- Covers the rear of a transformer coil and holds its breaker.
- Datum: core face, on the coil's centre line, 31.75 mm above the panel. Depth runs away from the core.
- Core window to close: 50.8 mm wide, from 17.85 mm below to 20.25 mm above.
- Coil former: flange 49.6 mm wide, faces at -17.65 and +20.05 mm, 15.55 mm deep. Two barbs, 2 mm wide on the centre line: tip +20.75 at depth 14.05; tip -20.85 at depth 2.8. Under the flange, a keel on the centre line and two ribs, 6 mm wide and 7 mm either side, reach down to -20.15 mm at the core and rise from there with 0.5° of draft; the ribs carry the leads and run to depth 29.75, where their underside is at -19.89 mm.
- Two paper liners stand out of the core window to depth 8.75, their outer faces 25.1 mm either side.
- Two leads, 3 mm thick at most, leave downwards 7 mm either side, at depth 24.25.
- Breaker: enters from one side, centred at -4.75 mm and depth 23.75. Body 14 mm high, 12.2 mm deep, 44 mm long; snap arms spread to 18.4 mm at depths 21.65 to 28.65. Its button takes 20 N.
- Depth limit 40 mm; UL 94 V-0; 50,000 a year.

The cover has to bend over barbs and stay tough, so it is unfilled PA6 V0, injection moulded with 0.5° draft.

At 53.4 mm wide, its 1.2 mm side walls land on the core just outside the window. The upper part is 17.25 mm deep, which clears the flange by 0.2 mm. Only the lower 33 mm steps out to 32.75 mm, to house the breaker and its wiring.

Two floor slots, 3.7 mm wide at the mouth, slide over the leads. Their draft narrows them to 3.28 mm at the leads, which clears a 3 mm lead by 0.28 mm; a mouth of 3.2 mm would leave 2.78 mm there and nip the lead by 0.22 mm. The strip between them is a long tongue that bends 0.6 mm over the lower barb at low strain. At the top the rim gives in its middle, where the upper barb catches. Ledges under the flange stop the cover from lifting off.

The breaker's window is 14.3 x 12.5 mm, notched to 18.6 mm for the arms. It and the tongue's catch need slides; the top catch is formed through a window in the back wall.

The part in CadQuery (millimetres):

```python
"""Rear cover."""

from math import radians, tan
import cadquery as cq

DRAFT = 0.5
SLOPE = tan(radians(DRAFT))
LEG = 12.7
STACK = 28.5
WINDOW_H = 3 * LEG
FOOT_T = 1.2
COIL_Z = FOOT_T + LEG + WINDOW_H / 2
CORE_PLAY = 0.4
BOBBIN_W = 49.6
BOBBIN_H = WINDOW_H - CORE_PLAY
LEAD_X = 7
REAR_LEAD_Y = 38.5
COVER_W, COVER_H, COVER_D, COVER_Z, COVER_R = 53.4, 43.5, 17.25, 31.75, 1
WALL, SIDE_WALL, RIM_SIDE, RIM_FRONT, INSIDE_R = 1.5, 1.2, 4, 5, 0.4
CATCH_X, CATCH_W, CATCH_BAR = (-21.5, 0, 21.5), 2.6, 1.5
CATCH_D = COVER_D - RIM_FRONT + CATCH_BAR
BARB_LAND = 0.3
SNAP_PLAY = 0.1
KEEL_CATCH_D = 2.5  # at the tip of the tongue between the floor's slots, 23.6 mm from its root
LEDGE_W, LEDGE_T, LEDGE_FROM, LEDGE_LEAD, PINCH = 2.5, 1.2, 9.5, 0.4, 0.04
EXIT_W = 3.7  # at the mouth; the draft leaves 3.28 at the leads
POCKET_H, POCKET_D = 33, 32.75  # holds the breaker
BREAKER_Y, BREAKER_Z, PLAY = 38, 27, 0.15
CASE_W = 14
CASE_H = 11
FLOOR = 1.2
AXIS_Z = (CASE_H + FLOOR) / 2
ARM_T = 1
ARM_GAP = 1.2
ARM_H = 7
ARM_Y = CASE_W / 2 + ARM_GAP + ARM_T


def cover_body(hollow=False):
    """The outside of a cover, or the room in it."""
    wall, side_wall = WALL * hollow, SIDE_WALL * hollow
    width = COVER_W - 2 * side_wall
    pocket = (
        cq.Workplane("XY", origin=(0, (POCKET_H - COVER_H) / 2, 0))
        .rect(width, POCKET_H - 2 * wall)
        .extrude(POCKET_D - wall, taper=DRAFT)
    )
    body = (
        cq.Workplane("XY")
        .rect(width, COVER_H - 2 * wall)
        .extrude(COVER_D - wall, taper=DRAFT)
        .union(pocket)
    )
    back = body.edges(">Z")
    if hollow:
        # the root of the rim, which bends over the barb
        root = body.edges("|X").edges(">>Y[-2]")
        return back.add(root).fillet(INSIDE_R)
    return back.edges("|Y").fillet(COVER_R)


def catch_windows():
    """Windows through the back wall; the bobbin's upper barb catches in the middle one."""
    return (
        cq.Workplane("XY", origin=(0, COVER_H / 2, POCKET_D))
        .pushPoints([(x, 0) for x in CATCH_X])
        .rect(CATCH_W + 2 * SLOPE * (POCKET_D - CATCH_D), 2 * (WALL + BARB_LAND))
        .extrude(CATCH_D - POCKET_D, taper=DRAFT)
    )


def tongue_window(length=4 * WALL):
    """The rear cover's lower catch, which leaves the pocket's floor whole."""
    return cq.Workplane("XY", origin=(0, -COVER_H / 2, KEEL_CATCH_D)).box(
        CATCH_W, length, CATCH_W, centered=(True, True, False)
    )


def cover_guides(back):
    """Ledges under the bottom flange, which keep a cover from lifting off its barbs. Steps under the rims pinch the top flange:
    they keep the cover clear of the liners, and quiet."""
    wall, flange = (COVER_W - SIDE_WALL) / 2, COIL_Z - COVER_Z - BOBBIN_H / 2
    ledge_w, ledge_t = LEDGE_W + SIDE_WALL / 2, LEDGE_T + SLOPE * back
    ledge_top = flange - SNAP_PLAY + SLOPE * (back - LEDGE_FROM)
    ledge = (
        cq.Workplane("XY", origin=(wall - ledge_w / 2, ledge_top - ledge_t / 2, back))
        .rect(ledge_w, ledge_t)
        .extrude(LEDGE_FROM - back, taper=DRAFT)
        .edges("<Z")
        .edges(">Y")
        .chamfer(LEDGE_LEAD)
    )
    step = BOBBIN_W / 2 - SLOPE * (STACK / 2 + COVER_D - WALL) - PINCH
    pinch = (
        cq.Workplane("XY", origin=(step, flange + BOBBIN_H - LEDGE_T, COVER_D - WALL))
        .rect(wall - step, LEDGE_T + WALL / 2, centered=False)
        .extrude(WALL - COVER_D, taper=DRAFT)
    )
    return ledge.union(pinch).mirror("YZ", union=True)


def breaker_window(length=4 * WALL):
    """It locates the case, and is notched for the snap arms."""
    notch = (
        cq.Workplane("XY")
        .box(length, 2 * (ARM_Y + SNAP_PLAY), ARM_H + 4 * PLAY)
        .translate((0, 0, CASE_H - ARM_H / 2 - AXIS_Z))
    )
    return (
        cq.Workplane("XY")
        .box(length, CASE_W + 2 * PLAY, CASE_H + FLOOR + 2 * PLAY)
        .union(notch)
        .translate((-COVER_W / 2, BREAKER_Z - COVER_Z, BREAKER_Y - STACK / 2))
    )


# the top is open between the rims
top_opening = (
    cq.Workplane("XY", origin=(0, COVER_H / 2, 0))
    .rect(COVER_W - 2 * RIM_SIDE, 4 * WALL)
    .extrude(COVER_D - RIM_FRONT, taper=DRAFT)
)

# slots in the floor, which slide over the two leads
lead_slots = (
    cq.Workplane("XY", origin=(0, -COVER_H / 2, 0))
    .pushPoints([(-LEAD_X, 0), (LEAD_X, 0)])
    .rect(EXIT_W, 4 * WALL)
    .extrude(REAR_LEAD_Y + (EXIT_W - STACK) / 2, taper=DRAFT)
)

result = (
    cover_body()
    .cut(cover_body(hollow=True))
    .union(cover_guides(POCKET_D - WALL))
    .cut(top_opening)
    .cut(lead_slots)
    .cut(catch_windows())
    .cut(breaker_window())
    .cut(tongue_window())
)
```
